Each folding arm of a vine trimmer is built on a flat base that turns on a hub. The left arm mirrors the right. 40 bases a year, for a wet greenhouse.

Positions in mm from the hub axis, x along the arm, y inward:
- hub: 38 mm pilot standing 2 mm proud, four M4 threads on a 52 mm circle at 45 degrees;
- cutter uprights, M5: (−48, ±46), (−32, ±46);
- case guides, M5: (65, ±46), (77, ±46);
- bar fork, M5: (164, ±17.5);
- rubber buffer, M6: (125, 0);
- strut, M5, left arm only: (−92, −25);
- actuator pin, M5 bolt: (45, 55). The stalled actuator gives 500 N, 9.5 mm off the face. It runs below the base on the right arm and above it on the left.

The hub and buffer bolt to a flat underside and the cutter's mounts to a flat top, so a laser-cut plate does the job: 6061-T6, 6 mm thick, drilled, tumbled and powder-coated.

Apart from the actuator pin and the strut, all holes are symmetrical about the arm's centre line. Turned over, the right plate becomes the left one, and the actuator changes from below to above as required. One part number covers both, with the strut hole left empty on the right.

The outline is 279 mm long. An ear about 36 mm wide at its root reaches out to the actuator pin. The stalled actuator bends it with 500 N × 12.5 mm to mid-thickness, 6.3 N m, or about 35 MPa across the bolt hole. The plate narrows to 52 mm toward the fork, and has a window between the hub and the buffer. The 38.3 mm centre hole locates on the hub's pilot, so the M4 screws only clamp.

The actuator pin's hole is drilled 5.3 mm, and a powder coat of 0.06 to 0.1 mm on its wall closes it to between 5.18 and 5.1 mm. The M5 bolt measures up to 4.98 mm, so it passes with little play, and the hole needs no plug during coating. A 5.1 mm hole would close to between 4.98 and 4.9 mm, and the bolt would jam.

CAD program (build123d, mm):

```python
"""Wing plate. The right wing's way up, +y inward; turned over, it is the left."""

from collections import namedtuple
from math import cos, radians, sin, tan
from build123d import *

PLATE_T = 6
PLATE_HALF = 52
PLATE_X = (-101, 178)
HUB_PCD = 52
HUB_PILOT = 38
CRANK_PIN = (45, 55)  # along the bar, inward
UPRIGHT_X = (-56, -24)
GUIDE_X = (58, 84)
STRUT_IN = 8
STRUT_FOOT = 27
STRUT_RAKE = 12
FORK_X = (152, 176)
FORK_SCREW = 17.5
BUFFER_X = 125
ELBOW_ON_WING = (-80, 316)
CASE_HALF = 30
PITCH = {3: 0.5, 4: 0.7, 5: 0.8, 6: 1, 8: 1.25, 12: 1.5}
DOWN = (0, 0, -1)


def outline(corners):
    """A closed outline through (x, y) or (x, y, size): a size above 0 rounds the corner, one below 0 chamfers it."""
    points, runs = [Vector(*c[:2]) for c in corners], []
    for k, corner in enumerate(corners):
        here, size = points[k], corner[2] if len(corner) > 2 else 0
        back, on = (points[k - 1] - here).normalized(), (points[(k + 1) % len(points)] - here).normalized()
        half = radians(back.get_angle(on)) / 2
        reach = size / tan(half) if size > 0 else -size
        crown = here + (back + on).normalized() * (size / sin(half) - size) if size > 0 else None
        runs.append((here + back * reach, crown, here + on * reach))
    edges = []
    for (start, crown, end), following in zip(runs, runs[1:] + runs[:1]):
        if (end - start).length > 1e-6:
            edges.append(Edge.make_line(start, end) if crown is None else Edge.make_three_point_arc(start, crown, end))
        if (following[0] - end).length > 1e-6:
            edges.append(Edge.make_line(end, following[0]))
    face = Face(Wire(edges))
    return face if face.normal_at().Z > 0 else -face


def half_section(corners):
    """The section of a turned piece, from (radius, z) corners."""
    return Plane.XZ * outline(corners)


Drilling = namedtuple("Drilling", "at along d depth kind blind sink spare", defaults=("plain", False, 0, 3))  # kind: plain, tap or ream; spare: pitches drilled past a blind thread


def core_depth(hole):
    """How deep the full diameter of the drill goes."""
    return hole.depth + (0 if not hole.blind else hole.spare * PITCH[hole.d] if hole.kind == "tap" else 1)


def drill(holes):
    """Cuts drilled, tapped, reamed and countersunk holes into the part being built."""
    cutters = []
    for hole in holes:
        r, deep = hole.d / 2, core_depth(hole)
        core = r - PITCH[hole.d] / 2 if hole.kind == "tap" else r - 0.1 if deep > hole.depth else r
        mouth = [(hole.sink / 2, -1), (hole.sink / 2, 0), (r, hole.sink / 2 - r)] if hole.sink else [(r, -1)]
        floor = [(core, hole.depth), (core, deep)] if deep > hole.depth else []
        tip = (0, deep + core * tan(radians(31)) if hole.blind else deep)
        shape = Solid.revolve(half_section([(0, -1), *mouth, (r, hole.depth), *floor, tip]), 360, Axis.Z)
        cutters.append(Plane(hole.at, z_dir=hole.along) * shape)
    add(cutters, mode=Mode.SUBTRACT)


def pierce(spots, d, plane=Plane.XY, reach=600):
    """Round holes straight through the part being built."""
    add([plane * Pos(x, y, -reach / 2) * Solid.make_cylinder(d / 2, reach) for x, y in spots], mode=Mode.SUBTRACT)


def polar(radius, angle):
    return radius * cos(radians(angle)), radius * sin(radians(angle))


def through(thick, spots, d, kind):
    return [Drilling((x, y, thick), DOWN, d, thick, kind) for x, y in spots]


HUB_SCREWS = [polar(HUB_PCD / 2, 45 + 90 * k) for k in range(4)]
FOOT_HOLE = CASE_HALF + 16
UPRIGHT_SCREWS = [(x, side * FOOT_HOLE) for x in (UPRIGHT_X[0] + 8, UPRIGHT_X[1] - 8) for side in (1, -1)]
GUIDE_SCREWS = [(sum(GUIDE_X) / 2 + step, side * FOOT_HOLE) for step in (-6, 6) for side in (1, -1)]
FORK_SCREWS = [(sum(FORK_X) / 2, side * FORK_SCREW) for side in (1, -1)]
STRUT_SCREWS = [(ELBOW_ON_WING[0] - STRUT_RAKE, -(STRUT_IN + STRUT_FOOT - 10))]
PLATE_HOLES = through(PLATE_T, HUB_SCREWS, 4.5, "plain") + through(PLATE_T, UPRIGHT_SCREWS + GUIDE_SCREWS + FORK_SCREWS + STRUT_SCREWS, 5.5, "plain") + through(PLATE_T, [CRANK_PIN], 5.3, "plain")  # the crank pin's hole is still 5.1 or more once powder-coated

(front, rear), half, (pin_x, pin_y) = PLATE_X, PLATE_HALF + 2, CRANK_PIN
with BuildPart() as part:
    extrude(outline([(front, -38, 10), (front + 12, -half, 4), (112, -half, 20), (140, -26, 20), (rear, -26, 4), (rear, 26, 4), (108, 26, 15), (88, half, 8), (pin_x + 18, half, 6), (pin_x + 8, pin_y + 12, 8),
                     (pin_x - 8, pin_y + 12, 8), (pin_x - 18, half, 6), (-60, half, 8), (front, -5, 10)]), PLATE_T)
    extrude(outline([(x, y, 8) for x, y in ((36, -26), (100, -18), (100, 18), (36, 26))]), PLATE_T, mode=Mode.SUBTRACT)
    pierce([(0, 0)], HUB_PILOT + 0.3)
    pierce([(BUFFER_X, 0)], 6.6)
    drill(PLATE_HOLES)

result = part.part
```
